A flexible conduit, 23 mm across, has to be held away from a robot's side so that the swinging arm doesn't strike it. The support stands on a flat cover with two M5 threads 20 mm apart. Measured from the middle of that pair, the clamp's seat is centred 40 mm to one side, square to the line of the threads, and 76 mm out from the cover. The seat is tilted 70° to the cover and faces the side where the threads are. On it the conduit runs at 29° to the line of the threads; seen from that side, with the cover below, it climbs to the left. The bought clamp has two M5 screws 42 mm apart, across the conduit. Allow a pull of 50 N in any direction on the conduit's axis, 14 mm above the seat, with millions of small movements. It works among weld spatter, and 1,500 are needed a year.

The seat is already tilted 70°, so one bend makes the whole part: a short foot on the cover and a straight leg that is itself the seat. I cut it from 4 mm S235 by laser and bend it once, with no tool of its own.

The leg is 104 mm long and the clamp sits 76.5 mm up it. That puts the seat 76 mm out from the cover and, with the foot's holes 14 mm from the bend, 40 mm to their side. The clamp's holes are laid out at the conduit's angle, so the clamp needs no twist. They are 6.4 mm, for pressed-in M5 nuts, whose hardened threads outlast any cut in 4 mm of soft steel.

The conduit's axis is √(76.5² + 14²) = 77.8 mm from the bend, so 50 N gives 3.9 N·m there. With a width of 36 mm that is 3,890/96 ≈ 41 MPa, under a fifth of the yield. The width also leaves more than 4 mm of metal beside the slanted nuts.

The foot is weakest at its own holes, and they set the sheet's thickness. The conduit's axis is 83.2 mm from their line, and only 25 mm of width is left there, so in 2.5 mm sheet 50 N would give 4,160/26 = 160 MPa. Over millions of movements to and fro, S235 as rolled bears about 150 MPa in bending, and less beside a hole, so such a foot could crack. In 4 mm sheet the stress at the holes is 4,160/66.7 ≈ 62 MPa. All four screws are M5 × 10, to reach through it.

The foot's 5.5 mm holes lie on the open side of the leg, where a key reaches them. They start 12 mm from the middle of the bend, so it is made over a 24 mm die. The usual 32 mm one would reach under them and pull them out of shape. Tumbling takes off the burrs before painting.

CAD program (build123d, mm):

```python
"""Turret stay. An angle of sheet that holds the feeder's conduit out beyond the sweep of the lower arm.

The origin is on the cover's face under the bend, 14 mm from the line of the threads toward the seat. x runs along that line, and z points out from the cover.
"""

import math
from collections import namedtuple
from build123d import *

LEAD_IN = 0.5
SHEET = 4  # for the foot, which is weakest across its holes
CLINCH_HOLE = 6.4
Thread = namedtuple("Thread", "pitch clear head socket sink")  # ISO 261, ISO 273 medium, ISO 4762
METRIC = {3: Thread(0.5, 3.4, 5.5, 2.5, 6.5), 4: Thread(0.7, 4.5, 7, 3, 8), 5: Thread(0.8, 5.5, 8.5, 4, 10), 6: Thread(1, 6.6, 10, 5, 11),
          8: Thread(1.25, 9, 13, 6, 15), 10: Thread(1.5, 11, 16, 8, 18), 12: Thread(1.75, 13.5, 18, 10, 20), 16: Thread(2, 18, 24, 14, 34)}
CLAMP_PITCH = 42


def way(side):
    return Vector(*[(side[-1] == axis) * (-1 if side[0] == "-" else 1) for axis in "XYZ"])


def level(side, value):
    """The plane square to an axis. Its coordinates are the other two, in the order x, y, z."""
    plane = {"X": Plane.YZ, "Y": Plane.XZ, "Z": Plane.XY}[side[-1]]
    return Plane(way(side[-1]) * value, plane.x_dir, plane.z_dir)


def on(side, value, at=(0, 0)):
    """A place on that plane with its z toward the side."""
    plane = level(side, value)
    return Plane(plane.from_local_coords(at), plane.x_dir, way(side)).location


def polar(radius, angle, at=(0, 0)):
    return at[0] + radius * math.cos(math.radians(angle)), at[1] + radius * math.sin(math.radians(angle))


def grid(across, along):
    return [(a, b) for a in across for b in along]


def circle(d, at=(0, 0)):
    """An outline is a belt laid anticlockwise round circles (a, b, radius); a negative radius is a hollow."""
    return [(*at, d / 2)]


def corners(*points):
    """The outline through anticlockwise corners (a, b, radius)."""
    outline = []
    for before, (a, b, radius), after in zip(points[-1:] + points[:-1], points, points[1:] + points[:1]):
        back, ahead = ((Vector(p[:2]) - Vector(a, b)).normalized() for p in (before, after))
        centre = Vector(a, b) + (back + ahead) * (radius / back.cross(ahead).length)
        outline.append((centre.X, centre.Y, math.copysign(radius, ahead.cross(back).Z)))
    return outline


def inset(outline, by):
    return [(a, b, radius - by) for a, b, radius in outline]


def sketch(outline, side="Z", value=0):
    pairs = zip(outline, outline[1:] + outline[:1])
    with BuildSketch(level(side, value)) as face:
        if len(outline) == 1:
            with Locations(outline[0][:2]):
                Circle(outline[0][2])
        else:
            leave = [math.degrees(math.atan2(q[1] - p[1], q[0] - p[0]) - math.acos((p[2] - q[2]) / math.dist(p[:2], q[:2]))) for p, q in pairs]
            with BuildLine():
                for k, (*centre, radius) in enumerate(outline):
                    Line(polar(outline[k - 1][2], leave[k - 1], outline[k - 1]), polar(radius, leave[k - 1], centre))
                    if radius:
                        turn = (leave[k] - leave[k - 1]) % math.copysign(360, radius)
                        ThreePointArc(*[polar(radius, leave[k - 1] + turn * share, centre) for share in (0, 0.5, 1)])
            make_face()
    return face.sketch.face()


def slab(axis, start, end, outline, draft=0, edge=0, heel=0):
    """An outline extruded along an axis, drafted toward its end; edge rounds the end, heel the start."""
    with BuildPart() as body:
        if draft:
            loft([sketch(outline, axis, start), sketch(inset(outline, abs(end - start) * math.tan(math.radians(draft))), axis, end)], ruled=True)
        else:
            extrude(sketch(outline, axis, start), abs(end - start), dir=way(axis[-1]) * (end - start))
        for value, radius in ((end, edge), (start, heel)):
            if radius:
                fillet([e for e in body.edges() if abs((e @ 0.5).dot(way(axis[-1])) - value) < 0.001], radius)
    return body.part


def pad(*sizes, **more):
    add(slab(*sizes, **more))


def hollow(*sizes, **more):
    add(slab(*sizes, **more), mode=Mode.SUBTRACT)


def lathe(outer, inner=(), start=0, chamfer=0.3):
    """The half section (radius, z) of a round piece from steps (diameter, up to z), or (diameter, up to z, end diameter) for a taper."""
    def side(steps):
        points, z = [], start
        for d, top, *taper in steps:
            points, z = points + [(d / 2, z), ((taper or [d])[0] / 2, top)], top
        return list(dict.fromkeys(points))

    points, section = side(outer) + side(inner or [(0, outer[-1][1])])[::-1], []
    for before, here, after in zip(points[-1:] + points[:-1], points, points[1:] + points[:1]):
        back, ahead = Vector(before) - Vector(here), Vector(after) - Vector(here)
        broken = chamfer and here[0] and ahead.cross(back).Z > 0 and not back.dot(ahead) and min(back.length, ahead.length) > 2 * chamfer
        section += [tuple(Vector(here) + v.normalized() * chamfer)[:2] for v in (back, ahead)] if broken else [here]
    return section


def turn(section, mode=Mode.ADD):
    revolve(sketch([(r, z, 0) for r, z in section], "Y"), Axis.Z, mode=mode)


Pocket = namedtuple("Pocket", "name side top floor outline fit island", defaults=(False, 0))
Holes = namedtuple("Holes", "name side top spots d depth kind fine frame", defaults=(0, Location()))  # kind: drill, blind, flat, pin, ream, tap or tap through


def cleared(name, side, top, spots, size, depth):
    return Holes(name, side, top, spots, METRIC[size].clear, depth, "drill")


def pitch_of(holes):
    return holes.fine or METRIC[holes.d].pitch


def pilot(holes):
    """Diameter and depth of the drill, which a tap or reamer may follow."""
    if holes.kind in ("drill", "blind", "flat"):
        return holes.d, holes.depth
    if holes.kind in ("pin", "ream"):
        return holes.d - 0.2, holes.depth + (holes.kind == "ream")
    pitch = pitch_of(holes)
    return round(holes.d - pitch + 0.01, 1), holes.depth + 2 * pitch * (holes.kind == "tap")


def cutter(cut):
    with BuildPart() as tool:
        if isinstance(cut, Pocket):
            if cut.fit and not cut.island:
                depth, d = abs(cut.top - cut.floor), 2 * cut.outline[0][2]
                turn(lathe([(d, -LEAD_IN), (d, 0, d + 2 * LEAD_IN)], start=-depth, chamfer=0))
                return [on(cut.side, cut.top, cut.outline[0][:2]) * tool.part]
            pad(cut.side, cut.floor, cut.top, cut.outline)
            if cut.island:
                hollow(cut.side, cut.floor, cut.top, circle(cut.island, cut.outline[0][:2]))
            return [tool.part]
        steps, start = [(cut.d, 0)], -cut.depth
        if cut.kind in ("blind", "pin", "tap", "ream"):
            d, depth = pilot(cut)
            steps, start = [(0, -depth, d), (d, -cut.depth), *steps], -depth - d / 2 * math.tan(math.radians(31 if cut.kind == "pin" else 20))
        turn(list(dict.fromkeys(lathe(steps, start=start, chamfer=0))))
    return [cut.frame * on(cut.side, cut.top, at) * tool.part for at in cut.spots]


def machine(cuts):
    for side in dict.fromkeys(cut.side for cut in cuts):
        add([tool for cut in cuts if cut.side == side for tool in cutter(cut)], mode=Mode.SUBTRACT)


CLAMP_SCREWS = grid((-CLAMP_PITCH / 2, CLAMP_PITCH / 2), (0,))
STAY_WIDTH, STAY_END, STAY_LEG, STAY_REACH, STAY_TILT, STAY_TURN = 36, 22, 104, 76.5, 70, 29
STAY_SCREWS = grid((-10, 10), (14,))
STAY_SEAT = Pos(0, 0, SHEET) * Rot(-STAY_TILT, 0, 0) * Pos(0, -STAY_REACH) * Rot(0, 0, -90 - STAY_TURN)


def clamp_bracket(width, section, feet, seat):
    with BuildPart() as piece:
        pad("X", -width / 2, width / 2, section)
        machine([cleared("foot", "+Z", SHEET, feet, 5, SHEET), Holes("nuts", "+Z", 0, CLAMP_SCREWS, CLINCH_HOLE, SHEET, "drill", frame=seat)])
    return piece.part


rim = polar(STAY_LEG, 180 - STAY_TILT, (0, SHEET))
section = corners((-SHEET * math.tan(math.radians(STAY_TILT / 2)), 0, 2 * SHEET), (STAY_END, 0, 0), (STAY_END, SHEET, 0), (0, SHEET, SHEET), (*rim, 0),
                  (*polar(SHEET, 270 - STAY_TILT, rim), 0))

result = clamp_bracket(STAY_WIDTH, section, STAY_SCREWS, STAY_SEAT)
```
